- Floor of a window cleaning robot: carries the insides and holds 3,800 Pa of vacuum. Damp air; 50,000 a year.
- Datum: centre of underside; x across, y along, z up, mm.
- Shell: 140 x 288, half-round ends, 2 thick, edge at z 11. Screws 2.9 from below at (±55.5, 0), (±33, ±106); its bosses end at z 29.5.
- Two drives: 20 mm spigots with 2 mm O-rings at (0, ±74), pressed by the drives' faces at z 3.2. Screw seats at z 13.5, from each spigot: (-19, ±19), (22, -20.7), (59.2, 0), turned 8° (+y end) and 188°.
- Seals: R53 to 55.6 round each spigot. Air goes from inside them to a central chamber.
- Chamber cover: z 8, on a gasket squeezed to 1; screws on R48.3 at 62° + 90° steps.
- Main board: z 30, screws (-44, 64), (-42, 92), (18, 100.3), (16, 50.7).
- Underside board: z 7.5, screws (-52, -14.5), (-49.6, 9.4); it looks down at x -62, y -9, 9, 16.5, through a window 10 x 44 x 0.5, glued in flush at (-62, 0) and notched round the shell's screw well.
- Battery: 24 x 56 x 30 at (45, -63).
- 5 mm rope: through (0, ±135), where the shell's inside lies at z 18, out over the end, clear of pads 3.5 below.

So many posts and walls on one floor call for a moulding. ABS is tough enough for a housing, and a 2 mm floor, with walls drafted by 0.6°, draws straight up and down. The rim is 3.1 to 3.4 mm thick, for it bears the shell's edge and the lip. It takes nearly three times as long to cool as the floor and may sink, so the mould's cooling must run close along it.

The main risk is a leak. The drives' screws therefore go into posts whose holes stop at the floor. The shell's screws sit in 6.8 mm wells; the four at the ends open inside the seals and need a film over them.

A round wall at R40 to 42 makes the chamber. Where it overlaps each suction circle, a lens-shaped port lets the air in, with two 2 mm bars across it. Low walls 1.4 mm deep on the underside hold the seals.

A lip 2.5 mm high locates the shell. The battery stands in a cradle 12 mm high. For the rope, a groove 6.2 mm wide and 6 mm deep runs from each hole out through the rim, with both bending edges rounded. Post roots are blended by 0.6 mm.

The model, in CadQuery:

```python
"""Base. Its underside is drawn at z 20, so every z here is 20 more than in the brief."""

import math
import cadquery as cq

DISC_Y = 74                                     # axes of the discs that turn the pads, each side of the chamber
BODY_R, WALL = 70, 2
BASE_Z = 20
SEAM_Z = 31
FLOOR_Z = BASE_Z + WALL
DRAFT, RIB_T, ROOT_BLEND = 0.6, 1.2, 0.6
ROPE_Y, ROPE_D = 135, 5.5
NOTCH_Z = 40
INLAY = 0.5                                     # depth of the seat for the window in the underside
LAMP_HOLE = 3.6
INSERT_GAP = 0.15
BIG_PILOT = 2.3
BIG_CLEAR = 3.2
BIG_BOSS = 6
SMALL_PILOT = 1.7
SMALL_BOSS = 4.6
LIP_H, LIP_T = 2.5, 1.1
SIDE_WELLS, END_WELLS = [(55.5, 0), (-55.5, 0)], [(x, y) for x in (33, -33) for y in (106, -106)]      # end wells
WELLS = SIDE_WELLS + END_WELLS
WELL_D = 6.8
WELL_Z = 49.5
CHAMBER_R = 42
CHAMBER_Z = 27
GASKET_T = 1
PORT_R, PORT_BARS = 49, (-9, 9)
GROOVE_R, GROOVE_H = (53, 55.6), 1.4                                        # seat of the rotary seal
ROPE_WAY_W, ROPE_WAY_Z, ROPE_BEND = 6.2, 26, 1.5                            # the rope's groove in the underside
PANE_X = -62
PANE_SIZE = (10, 44)
PANE_EYE_Y, PANE_LAMPS_Y = -9, (9, 16.5)
BATTERY_AT, BATTERY_SIZE, CRADLE_H = (45, -63), (24, 56, 30), 12
DRIVE_TURN = 8
CASE_Z = 23.2
CASE_R = 21.8
COLUMNS = [(-19, 19), (-19, -19), (22, -20.7), (59.2, 0)]
POST_Z = 33.5
SPIGOT_D = 20
CORD = 2
CORD_GAP = 1.6
COVER_Z = CHAMBER_Z + GASKET_T
COVER_SCREW_R, COVER_SCREW_TURN = 48.3, 62
MAIN_Z = 50
MAIN_HOLES = [(-44, 64), (-42, 92), (18, 100.3), (16, 50.7)]
PANE_BOARD_Z = 27.5
PANE_BOARD_HOLES = [(-52, -14.5), (-49.6, 9.4)]


def tan(angle):
    return math.tan(math.radians(angle))


def sin(angle):
    return math.sin(math.radians(angle))


def cos(angle):
    return math.cos(math.radians(angle))


def polar(radius, angle):
    return radius * cos(angle), radius * sin(angle)


def spot(x, y):
    return cq.Location(cq.Vector(x, y, 0))


def turn(angle):
    return cq.Location((0, 0, 0), (0, 0, 1), angle)


ENDS = [turn(180), turn(0)]                     # -y end, +y end
DISCS = [end * spot(0, DISC_Y) for end in ENDS]
DRIVES = [disc * turn(DRIVE_TURN) for disc in DISCS]
COVER_SCREWS = [polar(COVER_SCREW_R, COVER_SCREW_TURN + 90 * k) for k in range(4)]


def copies(part, places):
    """The part at each of the places, which are points or locations."""
    return cq.Workplane("XY").pushPoints(places).eachpoint(lambda place: part.val().moved(place))


def half_section(points, blends=()):
    """A section in r, z; blends: (radius, corners)."""
    outline = cq.Wire.makePolygon([cq.Vector(r, z, 0) for r, z in points], close=True)
    for radius, corners in blends:
        outline = outline.fillet2D(radius, [v for v in outline.Vertices() if any(math.dist((v.X, v.Y), p) < 1e-6 for p in corners)])
    return cq.Sketch().face(outline)


def turned(points, blends=()):
    return cq.Workplane("XZ").placeSketch(half_section(points, blends)).revolve(360, (0, 0, 0), (0, 1, 0))


def oval(points, blends=()):
    """A section run round the body: half a turn about each disc axis, straight between them."""
    section = cq.Workplane("XZ", origin=(0, DISC_Y, 0)).placeSketch(half_section(points, blends))
    half = section.extrude(2 * DISC_Y).union(section.revolve(180, (0, 0, 0), (0, 1, 0)))
    return half.union(half.rotate((0, 0, 0), (0, 0, 1), 180))


def peg(d, root, tip, draft=DRAFT):
    """A boss or a core pin: d across at its tip, wider toward its root."""
    return turned([(0, root), (d / 2 + abs(tip - root) * tan(draft), root), (d / 2, tip), (0, tip)])


def boss(d, floor, tip):
    """A post that stands on a floor, blended at its root."""
    root = d / 2 + (tip - floor) * tan(DRAFT)
    toe = root + ROOT_BLEND + 0.1
    return turned([(0, floor - 0.5), (toe, floor - 0.5), (toe, floor), (root, floor), (d / 2, tip), (0, tip)], [(ROOT_BLEND, [(root, floor)])])


def band(inner, outer, root, tip):
    """A round wall, drafted on both faces."""
    lean = abs(tip - root) * tan(DRAFT)
    return turned([(inner - lean, root), (outer + lean, root), (outer, tip), (inner, tip)])


def round_wall(inner, outer, floor, tip):
    """A round wall that stands on a floor, blended at both its roots."""
    lean, toe = (tip - floor) * tan(DRAFT), ROOT_BLEND + 0.1
    near, far = inner - lean, outer + lean
    return turned([(near - toe, floor - 0.5), (far + toe, floor - 0.5), (far + toe, floor), (far, floor), (outer, tip), (inner, tip), (near, floor), (near - toe, floor)],
                  [(ROOT_BLEND, [(near, floor), (far, floor)])])


def block(xs, ys, root, tip, draft=DRAFT):
    """A drafted block between xs and ys at its tip."""
    lean = abs(tip - root) * tan(draft)
    part = (
        cq.Workplane("XY")
        .rect(abs(xs[1] - xs[0]) + 2 * lean, abs(ys[1] - ys[0]) + 2 * lean)
        .extrude(abs(tip - root), taper=draft)
    )
    if tip < root:
        part = part.rotate((0, 0, 0), (1, 0, 0), 180)
    return part.translate((sum(xs) / 2, sum(ys) / 2, root))


def rib(a, b, root, tip, thickness=RIB_T):
    heading = math.degrees(math.atan2(b[1] - a[1], b[0] - a[0]))
    part = block((0, math.dist(a, b)), (-thickness / 2, thickness / 2), root, tip)
    return part.rotate((0, 0, 0), (0, 0, 1), heading).translate((a[0], a[1], 0))


def slab(outline, low, high):
    return cq.Workplane("XY", origin=(0, 0, low)).placeSketch(outline).extrude(high - low)


def pilot(d, mouth, end):
    """The hole for a thread-forming screw, with its lead-in."""
    way, lean = math.copysign(1, end - mouth), abs(end - mouth) * tan(DRAFT)
    return turned([(0, mouth), (d / 2 + 0.3, mouth), (d / 2 + 0.3 * lean, mouth + 0.4 * way), (d / 2 - 0.7 * lean, end), (0, end)])


def pane_outline(gap=0):
    return (
        cq.Sketch()
        .rect(PANE_SIZE[0] + 2 * gap, PANE_SIZE[1] + 2 * gap)
        .vertices()
        .fillet(1 + gap)
        .reset()
        .push([(SIDE_WELLS[1][0] - PANE_X, 0)])
        .circle(WELL_D / 2 + 1.2 - gap, mode="s")
        .reset()
    )


def port():
    """The lens where a disc's suction circle and the chamber overlap."""
    return (
        cq.Sketch()
        .circle(CHAMBER_R - WALL - 0.8)
        .push([(0, DISC_Y)])
        .circle(PORT_R, mode="i")
        .reset()
        .vertices("<X or >X")
        .fillet(2)
        .reset()
        .push([(x, 0) for x in PORT_BARS])
        .rect(WALL, 2 * DISC_Y, mode="s")
        .reset()
    )


def rope_way():
    """Leads a 5 mm rope from its hole out through the rim, 4.5 above the turning pad; both edges that it bends over are rounded"""
    hole, rim, top = ROPE_Y + ROPE_D / 2, DISC_Y + BODY_R, ROPE_WAY_Z + ROPE_BEND
    groove = (
        cq.Workplane("YZ", origin=(-ROPE_WAY_W, ROPE_Y - ROPE_WAY_W, BASE_Z - 1))
        .rect(4 * ROPE_WAY_W, top - BASE_Z + 1, centered=False)
        .extrude(2 * ROPE_WAY_W)
    )
    sill = (
        cq.Workplane("YZ", origin=(-ROPE_WAY_W, hole, ROPE_WAY_Z))
        .rect(rim - hole, 4 * ROPE_BEND, centered=False)
        .extrude(2 * ROPE_WAY_W)
        .edges("|X")
        .fillet(ROPE_BEND)
    )
    slot = (
        cq.Workplane(cq.Plane((0, rim, top + 1), (0, 1, 0), (0, 0, -1)))
        .slot2D(2 * (rim - ROPE_Y) + ROPE_WAY_W, ROPE_WAY_W)
        .extrude(top + 3 - BASE_Z, taper=-DRAFT)
    )
    return groove.cut(sill).intersect(slot)


def cradle():
    """The walls round the battery, blended into the floor on both sides"""
    half_x, half_y, root, top = BATTERY_SIZE[0] / 2 + 0.3, BATTERY_SIZE[1] / 2 + 0.3, FLOOR_Z - 0.5, FLOOR_Z + CRADLE_H

    def floor_edges(margin):
        x, y = half_x + margin, half_y + margin
        return cq.selectors.BoxSelector((-x, -y, FLOOR_Z - 0.01), (x, y, FLOOR_Z + 0.01), boundingbox=True)

    return (
        block((-half_x - 3, half_x + 3), (-half_y - 3, half_y + 3), root, FLOOR_Z)
        .union(block((-half_x - 1.4, half_x + 1.4), (-half_y - 1.4, half_y + 1.4), root, top))
        .edges(floor_edges(1.8))
        .fillet(ROOT_BLEND)
        .cut(block((-half_x, half_x), (-half_y, half_y), top, FLOOR_Z))
        .edges(floor_edges(0.2))
        .fillet(ROOT_BLEND)
    )


foot, lip = BODY_R - 0.6, BODY_R - WALL - 0.3
inside = lip - LIP_T
rim = [(0, BASE_Z), (foot, BASE_Z), (BODY_R, SEAM_Z), (lip + 0.1, SEAM_Z), (lip - 0.1, SEAM_Z + LIP_H), (inside, SEAM_Z + LIP_H), (inside - 0.15, FLOOR_Z), (0, FLOOR_Z)]
root, rib_top = FLOOR_Z - 0.5, FLOOR_Z + 5
ropes = [(0, -ROPE_Y), (0, ROPE_Y)]
posts = [drive * spot(*column) for drive in DRIVES for column in COLUMNS]

base = oval(rim, [(1.5, [rim[1]]), (1, [rim[6]])])

# everything on the floor
base = (
    base.union(round_wall(CHAMBER_R - WALL, CHAMBER_R, FLOOR_Z, CHAMBER_Z))
    .union(copies(boss(BIG_BOSS, FLOOR_Z, COVER_Z), COVER_SCREWS))
    .union(copies(boss(WELL_D + 3, FLOOR_Z, WELL_Z), WELLS))
    .union(copies(boss(BIG_BOSS + 0.5, FLOOR_Z, MAIN_Z), MAIN_HOLES))
    .union(copies(boss(BIG_BOSS, FLOOR_Z, POST_Z), posts))
    .cut(copies(pilot(BIG_PILOT, POST_Z, FLOOR_Z), posts))
    .union(copies(boss(SMALL_BOSS, FLOOR_Z, PANE_BOARD_Z), PANE_BOARD_HOLES))
    .union(copies(peg(ROPE_D + 3.4, root, NOTCH_Z - WALL), ropes))
    .union(copies(rib((0, DISC_Y + CASE_R + 4), (0, ROPE_Y), root, rib_top), ENDS))
    .union(copies(rib((0, ROPE_Y), (0, DISC_Y + inside + 0.3), root, SEAM_Z + LIP_H - 0.2), ENDS))
    .union(copies(rib((0, ROPE_Y - ROPE_WAY_W / 2 - 1.6), (0, DISC_Y + inside + 0.3), root, ROPE_WAY_Z + ROPE_BEND + 1.6, ROPE_WAY_W + 3.4), ENDS))
)
for x, y in END_WELLS:
    reach = (inside + 0.5) / math.hypot(x, abs(y) - DISC_Y)
    base = base.union(rib((x, y), (x * reach, math.copysign(DISC_Y + (abs(y) - DISC_Y) * reach, y)), root, rib_top))
for x, y in SIDE_WELLS:
    base = base.union(rib((math.copysign(CHAMBER_R - 1, x), y), (math.copysign(inside + 0.5, x), y), root, FLOOR_Z + 2.5))
base = (
    base.union(cradle().translate((BATTERY_AT[0], BATTERY_AT[1], 0)))
    .union(copies(peg(SPIGOT_D + 2 * CORD + 4, root, CASE_Z - 0.4), DISCS))
    .cut(copies(peg(SPIGOT_D + 2 * CORD + 1.4, CASE_Z, CASE_Z - CORD_GAP), DISCS))
    .union(copies(band(GROOVE_R[0] - RIB_T, GROOVE_R[0], BASE_Z + 0.5, BASE_Z - GROOVE_H), DISCS))
    .union(copies(band(GROOVE_R[1], GROOVE_R[1] + RIB_T, BASE_Z + 0.5, BASE_Z - GROOVE_H), DISCS))
)

# air ports, and holes for the drives and the lamps
ports = slab(port(), BASE_Z, FLOOR_Z)
underside = cq.Workplane("XY", origin=(0, 0, BASE_Z))
base = (
    base.cut(ports)
    .cut(ports.rotate((0, 0, 0), (0, 0, 1), 180))
    .cut(underside.pushPoints([(0, -DISC_Y), (0, DISC_Y)]).circle(SPIGOT_D / 2 + 0.1).extrude(WALL))
    .cut(underside.pushPoints([(PANE_X, PANE_EYE_Y)]).circle(3).extrude(WALL))
    .cut(underside.pushPoints([(PANE_X, y) for y in PANE_LAMPS_Y]).circle(LAMP_HOLE / 2).extrude(WALL))
    .cut(slab(pane_outline(INSERT_GAP), BASE_Z - 1, BASE_Z + INLAY).translate((PANE_X, 0, 0)))
    .cut(copies(peg(WELL_D, BASE_Z, WELL_Z - WALL), WELLS))
    .cut(copies(peg(BIG_CLEAR, WELL_Z - WALL, WELL_Z), WELLS))
    .cut(copies(peg(ROPE_D, BASE_Z, NOTCH_Z), ropes))
    .cut(copies(rope_way(), ENDS))
    .cut(copies(peg(3.4, BASE_Z, MAIN_Z - 7.5), MAIN_HOLES))
    .cut(copies(pilot(SMALL_PILOT, MAIN_Z, MAIN_Z - 6), MAIN_HOLES))
    .cut(copies(pilot(SMALL_PILOT, PANE_BOARD_Z, FLOOR_Z - 0.4), PANE_BOARD_HOLES))
    .cut(copies(pilot(BIG_PILOT, COVER_Z, BASE_Z + 1), COVER_SCREWS))
)

result = base
```
